Crews connect a crawler's tether by hand, in wet gloves, and the joint must not shake loose. This part draws the plug into its socket and holds it. Distances count from the socket's end face, positive toward the tether.

- Socket: external M24 × 3 thread from 0 to -8; a 36 mm collar's face at -13.
- Sprung locking pin in that collar: 3 mm across, 14.1 mm from the axis, tip at -10.4. It is ramped for tightening and drawn back by thumb for release.
- Plug: a 20.6 mm flange from 0 to +6, then 18 mm round up to a 33 mm sleeve at +31.3.
- Pull along the tether: 500 N.
- Undoing it should also free a plug whose seal sticks.

What decides the shape is that the nut is captive on the plug. Its 18.1 mm bore runs on the plug's round and forms a shoulder that presses on the flange. At 500 N that ring of 76 mm² sees under 7 MPa. The nut ends 0.3 mm short of the sleeve, so unscrewing it pushes on the sleeve and jacks the plug out.

The M24 × 3 thread is 8 mm long, under three turns. The front skirt stops 0.6 mm off the collar and has 15 notches, 3.2 mm wide, for the pin. One notch is 24°, or 0.2 mm of travel, so the pin always finds one close to tight. It drops in 2 mm and stays 0.3 mm off the floor.

For gloves the rear is knurled over 17 mm with 60 ridges. Stainless 304 is turned, threaded and knurled; the notches are milled. Tumbling takes the edge off the knurl.

The model, in FreeCAD:

```python
"""Lock nut. z runs toward the tether; the socket's end face, from which the brief counts, is at z = 60."""

import FreeCAD as App
import Part
from FreeCAD import Vector

LOCK_THREAD = 52
LOCK_NUT = [(24.4, 47.6, 0.3), (30, 47.6, 0.4), (30, 66), (28.3, 66), (28.3, 68), (29.5, 68), (29.5, 89, 0.5), (26, 89), (26, 91), (18.1, 91, 0.3), (18.1, 66), (24.4, 66), (24.4, 60),
            (24, 60), (24, LOCK_THREAD), (24.4, LOCK_THREAD)]
KNURL, KNURL_RIDGES = (72, 89), 60
PLUNGER_R = 14.1
NOTCHES, NOTCH_WIDTH, NOTCH_FLOOR = 15, 3.2, 49.9


def turned(profile):
    """The half section of a turned profile, to revolve about z."""
    corners = [Vector(p[0] / 2, 0, p[1]) for p in profile]
    points = []
    for i, (d, z, *size) in enumerate(profile):
        if size:  # chamfer
            for neighbour in (corners[i - 1], corners[(i + 1) % len(corners)]):
                direction = (neighbour - corners[i]).normalize()
                points.append(corners[i] + direction * size[0])
        else:
            points.append(corners[i])
    return Part.Face(Part.makePolygon(points + points[:1]))


def polar(shape, count, start=0):
    """Copies of a shape, evenly spaced about z."""
    return [shape.rotated(Vector(0, 0, 0), Vector(0, 0, 1), start + i * 360 / count) for i in range(count)]


nut = turned(LOCK_NUT).revolve(Vector(0, 0, 0), Vector(0, 0, 1), 360)

# the sprung pin drops into one of these
notch = Part.makeBox(5, NOTCH_WIDTH, 3, Vector(PLUNGER_R - 5 / 2, -NOTCH_WIDTH / 2, NOTCH_FLOOR - 3))
nut = nut.cut(polar(notch, NOTCHES, 90))

knurl_r = LOCK_NUT[5][0] / 2
points = [Vector(knurl_r + x, y, KNURL[0]) for x, y in ((-0.2, 0), (0.1, -0.5), (0.1, 0.5))]
groove = Part.Face(Part.makePolygon(points + points[:1])).extrude(Vector(0, 0, KNURL[1] - KNURL[0]))
nut = nut.cut(polar(groove, KNURL_RIDGES))

result = nut.removeSplitter()
Part.show(result)
```
